A battery of 2.3 kg must stay in its tray while the lifter around it swings, lies down or is knocked. Datum: the middle of the battery's front face, which is 94 wide (x) and 151 tall (y); z is forward.

The tray offers two holds. At the left is an upright wall from x = -49 to -47.5, with a slot 33 mm tall from z = 3 to 5.5. At the right is a flange facing forward at z = 4, which ends at x = 63.5, with M4 threads at (57.5, ±9). A foam pad, 70 x 120 and 6 mm thick, goes between this part and the battery. A circuit board stands at x = -53.5.

The tray supports the battery's lower end but not its upper one. Users change the battery from the front with a screwdriver. 300 a year.

Hooking in one side and screwing the other halves the screws and suits work from the front. A tongue, 32 mm wide, passes through the slot and reaches 3 mm beyond the wall, short of the board. A tail of the same width lies on the flange, with two 4.5 mm holes.

The underside lies 4 mm off the battery, so the 6 mm foam is squeezed by 2 mm and takes up the battery's tolerance without rattling.

Between tongue and tail the strap widens to a plate of 92 x 149 mm, which backs the whole foam pad. At both ends a lip, 50 mm wide, folds down and covers 9.5 mm of the battery's end with 0.5 mm of play. The upper lip is what keeps the battery from sliding up out of the tray.

It is one laser-cut cross of 1.5 mm steel with two bends, zinc plated, and needs no tool of its own.

The part in CadQuery (millimetres):

```python
"""Battery strap. Here z = 0 is its underside, 4 mm in front of the battery's front face; x and y are as in the brief."""

import cadquery as cq

SHEET, BEND_R = 1.5, 1.5
CORNER = SHEET + BEND_R
COVER_R = 3
M4_CLEAR = 4.5
BATTERY = (94, 151, 65)
BATTERY_PLAY = 0.5
TRAY_FLANGE = 16
TRAY_X, LEDGE_Y = BATTERY[0] / 2 + BATTERY_PLAY + SHEET, BATTERY[1] / 2 + SHEET
STRAP_W = 32
STRAP_LIP = 15
STRAP_LIP_W = 50
TONGUE_OUT = 3
STRAP_Y = LEDGE_Y + BATTERY_PLAY
STRAP_ENDS = (-TRAY_X - TONGUE_OUT, TRAY_X - SHEET + TRAY_FLANGE)
STRAP_SCREWS = [(57.5, y) for y in (-9, 9)]


def plate(length, width, x=0):
    return (
        cq.Workplane("XY", origin=(x, 0, 0))
        .box(length, width, SHEET, centered=(True, True, False))
        .edges("|Z")
        .fillet(COVER_R)
    )


strap = plate(2 * (TRAY_X - CORNER), 2 * (STRAP_Y - CORNER))
strap = strap.union(plate(STRAP_ENDS[1] - STRAP_ENDS[0], STRAP_W, x=sum(STRAP_ENDS) / 2))  # tongue and tail

# lip over the battery's end
lip = (
    cq.Workplane("YZ")
    .moveTo(STRAP_Y - CORNER, 0)
    .lineTo(STRAP_Y - CORNER, SHEET)
    .radiusArc((STRAP_Y, -BEND_R), CORNER)
    .lineTo(STRAP_Y, SHEET - STRAP_LIP)
    .lineTo(STRAP_Y - SHEET, SHEET - STRAP_LIP)
    .lineTo(STRAP_Y - SHEET, -BEND_R)
    .radiusArc((STRAP_Y - CORNER, 0), -BEND_R)
    .close()
    .extrude(STRAP_LIP_W / 2, both=True)
)
strap = strap.union(lip).union(lip.mirror("XZ"))

strap = (
    strap.faces(">Z")
    .workplane(origin=(0, 0, 0))
    .pushPoints(STRAP_SCREWS)
    .hole(M4_CLEAR)
)

result = strap
```
